The cable of a bed actuator ends in a DIN plug, and you are to design its grip. Nurses and fitters pull it by hand, sometimes by the cable, with up to 100 N.

Lengths count back from the grip's front face. The bought metal insert stands 9 mm out in front of it. The insert is 13.2 mm across at the face, 11.2 from 1 to 11, 13.2 again from 14 to 18, and tapers to 8 at 28. There the cable comes out, 5.5 across with a PVC jacket.

The control box's recess takes a nose 17 across and 14 long, with a 14.5 × 2 O-ring centred 6 behind the face. It must keep out splashed water. Behind the nose nothing limits the size.

Quantity: 100,000 a year.

PVC is moulded straight over insert and cable. It joins with the jacket, which is PVC too, and closes every gap behind the O-ring without a second part. The mould parts through the axis.

The plastic fills the insert's 11.2 mm waist, so a pull is held by shape as well as by the bond. The nose follows the recess. Its O-ring groove is 14.5 across at the bottom and lies over the waist, where 1.65 mm of wall remains.

Behind the nose the grip steps out to 20.5, a shoulder that stops against the control box. It then narrows to 14.9 at 34 mm, where a collar 20.5 across and 3 long stands, and behind the collar from 14 to 9 at the cable, for 53 mm in all. Five grooves, about 0.9 deep, cut the last 16 mm into ribs, so the stiffness fades towards the cable and it does not kink at the edge. The flanks of the collar and of all grooves lean by 8° to leave the mould.

Without the collar the fingers would have no hold for a pull: the shoulder lies against the box, and behind it the grip narrows by 9° a side towards the cable. At a friction of 0.5, 100 N would take a pinch of about 160 N, more than a hand gives, so the fingers would slip off. The collar stands 2.8 proud at its front for them to pull on. They have 20 mm between box and collar; a grip 6 mm shorter would leave 14, too little for a finger.

The part in FreeCAD (millimetres):

```python
"""Plug body."""

import math
import FreeCAD as App
import Part
from FreeCAD import Vector

CABLE_D = 5.5
PLUG_D, PLUG_NOSE_D, PLUG_NOSE_L, PLUG_GRIP_L, PLUG_L, RELIEF_D, RELIEF_END_D = 20.5, 17, 14, 37, 53, 14, 9
PLUG_COLLAR_L, PLUG_COLLAR_H = 3, 2.8  # the fingers pull on this collar at the grip's rear
PLUG_SEAL_AT, PLUG_SEAL, RELIEF_RIBS = 6, (14.5, 2), 5
DIN_D = 13.2
DIN_IN = 28


def tan(degrees):
    return math.tan(math.radians(degrees))


def half_section(*points):
    """Radius and height of a round piece about Z."""
    corners = [Vector(r, 0, z) for r, z in points]
    return Part.Face(Part.makePolygon(corners + corners[:1]))


def revolve(section):
    return section.revolve(Vector(0, 0, 0), Vector(0, 0, 1), 360)


def flared_groove(root, middle, width):
    """A moulded groove round a piece, its flanks leaning out by 8 degrees."""
    deep, flare = 3, 3 * tan(8)
    return half_section((root / 2, middle - width / 2), (root / 2 + deep, middle - width / 2 - flare),
                        (root / 2 + deep, middle + width / 2 + flare), (root / 2, middle + width / 2))


def din_tail():
    return [(DIN_D / 2, 0), (DIN_D / 2 - 1, -1), (DIN_D / 2 - 1, -PLUG_NOSE_L + 3), (DIN_D / 2, -PLUG_NOSE_L), (DIN_D / 2, -PLUG_NOSE_L - 4),
            (4, -DIN_IN)]


nose, relief_l, seal_half = PLUG_NOSE_D / 2, PLUG_L - PLUG_GRIP_L, PLUG_SEAL[1] * 0.65
# from the rear; the collar's flanks lean by 8 degrees, as the grooves' do
collar = [(PLUG_D / 2, -PLUG_GRIP_L + (PLUG_D - RELIEF_D) / 2 * tan(8)),
          (PLUG_D / 2, -PLUG_GRIP_L + PLUG_COLLAR_L - PLUG_COLLAR_H * tan(8)),
          (PLUG_D / 2 - PLUG_COLLAR_H, -PLUG_GRIP_L + PLUG_COLLAR_L)]
body = revolve(half_section(*din_tail(), (CABLE_D / 2, -DIN_IN), (CABLE_D / 2, -PLUG_L), (RELIEF_END_D / 2, -PLUG_L + 0.4),
                            (RELIEF_D / 2, -PLUG_GRIP_L), *collar, (PLUG_D / 2, -PLUG_NOSE_L - 2.5), (PLUG_D / 2, -PLUG_NOSE_L),
                            (nose, -PLUG_NOSE_L + 0.3), (nose, -1.5), (nose - 1.2, 0)))
body = body.cut(revolve(flared_groove(PLUG_SEAL[0], -PLUG_SEAL_AT, 2 * seal_half)))
for k in range(RELIEF_RIBS):
    along = (k + 0.7) / RELIEF_RIBS
    z, outer = -PLUG_L + along * relief_l, RELIEF_END_D + along * (RELIEF_D - RELIEF_END_D)
    body = body.cut(revolve(flared_groove(outer - 1.8, z, 1.1)))

result = body
Part.show(result)
```
